- Keeps a track wheel on its fixed stub, and supports the nose of the outer cover.
- Datum: end face of the stub, on its axis; outboard positive.
- Stub: a slot 14 x 3.2 mm, 1.5 mm deep, across its end, and a central hole for a 4.2 mm screw with an 8 mm head.
- Wheel hub: turns 0.3 mm inboard of the datum, a ring from 29.3 to 35.4 mm in diameter.
- Cover: rests 12 mm outboard at two points, 12 mm either side of the axis, in line with the slot. A 3.5 mm screw enters 10 mm deep at each. Round each point the cover has a socket, 8.3 mm in diameter at its floor and 1.5 mm deep.
- Side thrust from the wheel as the robot skids round: up to 44 N at 43 rpm. The part must not turn with it.
- Under water.
- Number: two in each robot, 60,000 a year.

The wheel would drag a plain washer round and loosen the screw, so this disc has a key, 13.6 x 2.9 mm and 1.2 mm high, that drops into the stub's slot. The key is shallower than the slot, so the disc seats flat on the stub.

The disc is 38 mm across and 3 mm thick, which covers the whole of the hub's 35.4 mm face and spreads the side thrust. Its outer edge is chamfered.

Two posts rise to 12 mm for the cover. They are 8 mm in diameter at the top and widen a little downward for draft. Their holes reach almost through the disc, so the 10 mm of screw has room below its tip. The posts stand 12 mm off the axis, which leaves 3.9 mm to the head of the middle screw.

PA6 is tough enough to let screws cut their own threads. No running fit depends on its swelling in water, but the cover does: soaked PA6 grows by about 2.5%, which moves the outer side of each post, 16 mm off the axis, out by 0.4 mm, and the cover's socket leaves only 0.15 mm. The posts would jam in the cover and strain it, so the disc must be moulded in PBT instead, which takes the same screws and hardly swells. It comes from a plain two-plate mould.

The model, in CadQuery:

```python
"""Wheel disc."""

import math
import cadquery as cq

SIDES = (1, -1)  # right, left; also front, rear
WALL = 3
DRAFT = 0.6
SCREW_PILOT, SCREW_BOSS = 2.8, 8
AXLE_SCREW_CLEAR = 4.6
HUB_D = 30
DISC_POSTS, DISC_POST_H = [(s * 12, 0) for s in SIDES], 12  # on the wheel disc, for the cover's nose


def peg(d, z0, z1, draft=DRAFT):
    """A round of diameter d at z0 that narrows toward z1."""
    r1 = d / 2 - abs(z1 - z0) * math.tan(math.radians(draft))
    return (
        cq.Workplane("XZ")
        .polyline([(0, z0), (d / 2, z0), (r1, z1), (0, z1)])
        .close()
        .revolve(360, (0, 0, 0), (0, 1, 0))
    )


key = cq.Workplane("XY").rect(13.6, 2.9).extrude(-1.2, taper=DRAFT)  # key into the stub

disc = (
    peg(HUB_D + 8, 0, WALL)
    .faces(">Z").edges().chamfer(0.8)
    .union(key)
    .cut(cq.Workplane("XY").circle((AXLE_SCREW_CLEAR + 1.4) / 2).extrude(-2))
    .faces(">Z").workplane(origin=(0, 0, 0)).hole(AXLE_SCREW_CLEAR)
)

post = peg(SCREW_BOSS, DISC_POST_H, WALL, -DRAFT)
# The cored hole for a thread-forming screw
pilot = peg(SCREW_PILOT + 0.1, DISC_POST_H, 1.2, 0.8)
for x, y in DISC_POSTS:
    disc = disc.union(post.translate((x, y, 0))).cut(pilot.translate((x, y, 0)))

result = disc
```
